Floor of an outdoor wheeled robot; everything bolts to it. 100 a year. Datum: axle centre; x left, y aft, mm.

- Load: 80 kg centred at y=145; wheels at y=0, casters touching at y=447; shocks triple it
- Shell inside: x=±182.7, y=−244.3 to 540; 5 mm tape gap; M5 into edge at y=−166, 361
- Wheel wells: x=±169 over y=±130; M4 into edge at y=±80
- Axle housings, M6: (±138,±34), (±160,±34)
- Casters, M8: 60×80 about (±139,412)
- Posts, M8: (±139,−62), (±139,205)
- Bumper member, M6: (±40,−207), (±115,−207)
- Sensor case, M5: (±146,−174), (±146,−147)
- Battery, M6: (±65,249.5), (±65,502.5)
- Charger: M6 (150,−193), (150,−123), (−160,−158); M4 (−24,−181), (−10,−181)
- M4: drivers 40×128 about (±128,405); converters (±9,−13), (±75,−13); contactor (32,159), (32,217); fuse (−38,155), (−38,225); resistor 37×58 about (−125,125); reader 84×84 about (0,60)
- Board, M3: 130×106 about (0,80)
- Cables: (±109,282), (−150,−100)
- Water must drain

One flat plate ties wheels, casters and posts together, so I cut it by laser from 6061 and drill and tap it in a jig.

Thickness is 10 mm. With the whole weight at y=145, the bending moment is 785 × 145 × 302 / 447 = 77 N m, or 231 N m in a shock. Over the 355 mm width that gives 231,000 / (355 × 10² / 6) = 39 MPa. Between and beside the motor cables' slots only 207 mm of width is left, but the moment has dropped to 137 N m there, which gives 40 MPa. Both are far below yield. The same 10 mm leaves 2.5 mm of metal on each side of the M5 threads in the edge.

The outline stands 5 mm inside the shell for the tape, and steps in to x=±169 at the wheels. Two 74 × 48 mm slots pass the motor cables, and a 20 mm hole takes the front loom. The charger's post is held by a countersunk screw from below. Two M12 × 1.5 threads, one forward and one aft, take breather drains. The outline is brushed to a 0.3 mm break, as hands meet it. The two motor cable slots get the same 0.3 mm break on both faces, as the cables can chafe on sharp edges.

The part in CadQuery (millimetres):

```python
"""Base plate. X and Y run from the axle's centre, but Z runs up from the ground: the axle lies at Z = 115."""

import cadquery as cq

PITCH = {2.5: 0.45, 3: 0.5, 4: 0.7, 5: 0.8, 6: 1, 8: 1.25}
TAP_DRILL = {2.5: 2.05, 3: 2.5, 4: 3.3, 5: 4.2, 6: 5, 8: 6.8}
CLEAR = {2.5: 2.9, 3: 3.4, 4: 4.5, 5: 5.5, 6: 6.6, 8: 9}
EDGE_BREAK = 0.3  # brushed onto cut sheet and plate that a hand meets and the tumbler cannot take
CASTER_AT = (139, 412)
CASTER_BOLTS = (60, 80)
SKIRT_SCREWS = [(-166, 151), (361, 151)]
MEMBER_Y = (-222, -192)
MEMBER_SCREW_X = (40, 115)
CASE_SCREWS = [(146, -174), (146, -147)]
READER_AT = (0, 60)
READER_HOLES = 84
PLATE_Z, PLATE_HALF, PLATE_Y = (146, 156), 177.7, (-239.3, 535)  # the plate stands a tape's gap inside the shell
WAIST_HALF = 169
WELL_R = 130
WELL_SCREWS = [(-80, 151), (80, 151)]
MOTOR_SLOT_AT, MOTOR_SLOT_SIZE, LOOM_HOLE_AT = (109, 282), (74, 48), (-150, -100)
POST_X = 139
POST_Y = (-62, 205)
BATTERY_SIZE, BATTERY_Y, BATTERY_PLAY = (176, 232, 160), 376, 0.5  # it lies on the floor of the tail, where its weight keeps the casters down in braking
BATTERY_BAR_SIZE, BATTERY_BAR_SCREW_X, DRAINS = (160, 20, 15), 65, [(115, -110), (-115, 515)]
AXLE_HOUSING_SCREWS = [(138, -34), (138, 34), (160, -34), (160, 34)]
PLUG_Y = -158
PLUG_Z = 223
PUSH_ROD_PINS = (-160, 42)
PLUG_GUIDE_X = 150
PLUG_GUIDE_SCREW_Y = 35
HOME_TARGET_AT, HOME_SWITCH_X = (-21, -10), 26.8  # these place the charger's home switch, and so the screws of its bracket
HOME_SWITCH_AT = (HOME_SWITCH_X, PLUG_Y + HOME_TARGET_AT[0], PLUG_Z + HOME_TARGET_AT[1])
HOME_BRACKET_SCREWS = [(x, HOME_SWITCH_AT[1] - 2) for x in (-24, -10)]
DRIVER_AT, DRIVER_HOLES = (128, 405), (40, 128)
CONVERTER_AT, CONVERTER_HOLES = (42, -13), 66
CONTACTOR_AT, CONTACTOR_HOLES = (32, 188), 58
FUSE_AT, FUSE_HOLES = (-38, 190), 70
RESISTOR_AT = (-125, 125)
RESISTOR_HOLES = (37, 58)
BOARD_INSET = 5
BOARD_SIZE = {"Power board": (140, 116), "Motion board": (150, 90), "Pan-tilt board": (86, 68), "Head board": (130, 70)}
POWER_BOARD_AT = (0, 80)


def corners(width, length, about=(0, 0)):
    return [(about[0] + u * width / 2, about[1] + v * length / 2) for u in (-1, 1) for v in (-1, 1)]


def mirrored(points):
    return [(side * u, v) for u, v in points for side in (-1, 1)]


def span(size, middle=0):
    return (middle - size / 2, middle + size / 2)


def block(width, length, r, at):
    """Blocks as thick as the plate, with rounded upright edges."""
    return (
        cq.Workplane("XY", origin=(0, 0, PLATE_Z[0]))
        .pushPoints(at)
        .rect(width, length)
        .extrude(PLATE_Z[1] - PLATE_Z[0])
        .edges("|Z")
        .fillet(r)
    )


def tapped(part, m, between, at):
    """Blind threads along X from the first coordinate to the second, drilled three pitches deeper."""
    mouth, end = between
    way = 1 if end > mouth else -1
    thread = cq.Workplane("YZ", origin=(mouth, 0, 0)).pushPoints(at).circle(m / 2).extrude(end - mouth)
    drill = cq.Workplane("YZ", origin=(end, 0, 0)).pushPoints(at).circle(TAP_DRILL[m] / 2).extrude(way * 3 * PITCH[m])
    return part.cut(thread).cut(drill)


POSTS = mirrored([(POST_X, y) for y in POST_Y])
BATTERY_BAR_Y = span(BATTERY_SIZE[1] + 2 * BATTERY_PLAY + BATTERY_BAR_SIZE[1], BATTERY_Y)
BATTERY_BAR_SCREWS = mirrored([(BATTERY_BAR_SCREW_X, y) for y in BATTERY_BAR_Y])
MEMBER_SCREWS = mirrored([(x, sum(MEMBER_Y) / 2) for x in MEMBER_SCREW_X])
CASTER_SCREWS = [p for at in mirrored([CASTER_AT]) for p in corners(*CASTER_BOLTS, at)]
DAMPERS = [(PLUG_GUIDE_X, y) for y in span(2 * PLUG_GUIDE_SCREW_Y, PLUG_Y)]
POWER_UNIT_SCREWS = [*(p for at in mirrored([DRIVER_AT]) for p in corners(*DRIVER_HOLES, at)), *mirrored([(x, CONVERTER_AT[1]) for x in span(CONVERTER_HOLES, CONVERTER_AT[0])]),
                    *((CONTACTOR_AT[0], y) for y in span(CONTACTOR_HOLES, CONTACTOR_AT[1])), *((FUSE_AT[0], y) for y in span(FUSE_HOLES, FUSE_AT[1])),
                    *corners(*RESISTOR_HOLES, RESISTOR_AT)]


def board_holes(name, about=(0, 0)):
    return corners(*(size - 2 * BOARD_INSET for size in BOARD_SIZE[name]), about)


part = (
    cq.Workplane("XY", origin=(0, 0, PLATE_Z[1]))
    .pushPoints([(0, sum(PLATE_Y) / 2)])
    .rect(2 * PLATE_HALF, PLATE_Y[1] - PLATE_Y[0])
    .extrude(PLATE_Z[0] - PLATE_Z[1])
    .edges("|Z").edges("<Y").fillet(11)
    .edges("|Z").edges(">Y").fillet(2)
    .cut(block(200 - WAIST_HALF, 2 * WELL_R, 2, mirrored([((WAIST_HALF + 200) / 2, 0)])))
    .cut(block(*MOTOR_SLOT_SIZE, 10, mirrored([MOTOR_SLOT_AT])))
)

# the motor cables can chafe on their slots, so these are broken along with the outline
part = part.faces("|Z").edges().chamfer(EDGE_BREAK)

part = (
    part.pushPoints([LOOM_HOLE_AT]).hole(20)
    .pushPoints(POSTS).hole(CLEAR[8])
    .pushPoints(mirrored(AXLE_HOUSING_SCREWS) + MEMBER_SCREWS).hole(CLEAR[6])
    .pushPoints(mirrored(CASE_SCREWS)).hole(CLEAR[5])
    .pushPoints(CASTER_SCREWS).hole(8)
    .pushPoints(DRAINS).hole(12)  # M12 x 1.5
    .pushPoints(BATTERY_BAR_SCREWS + DAMPERS).hole(6)
    .pushPoints(POWER_UNIT_SCREWS + HOME_BRACKET_SCREWS + corners(READER_HOLES, READER_HOLES, READER_AT)).hole(4)
    .pushPoints(board_holes("Power board", POWER_BOARD_AT)).hole(3)
)

# an ISO 10642 screw from below
part = (
    part.faces("<Z")
    .workplane(origin=(PUSH_ROD_PINS[0], PLUG_Y, PLATE_Z[0]))
    .cskHole(CLEAR[6], 2.24 * 6 + 0.2, 90)
)

for side in (-1, 1):
    part = tapped(part, 5, (side * PLATE_HALF, side * (PLATE_HALF - 14)), SKIRT_SCREWS)
    part = tapped(part, 4, (side * WAIST_HALF, side * (WAIST_HALF - 10)), WELL_SCREWS)

result = part
```
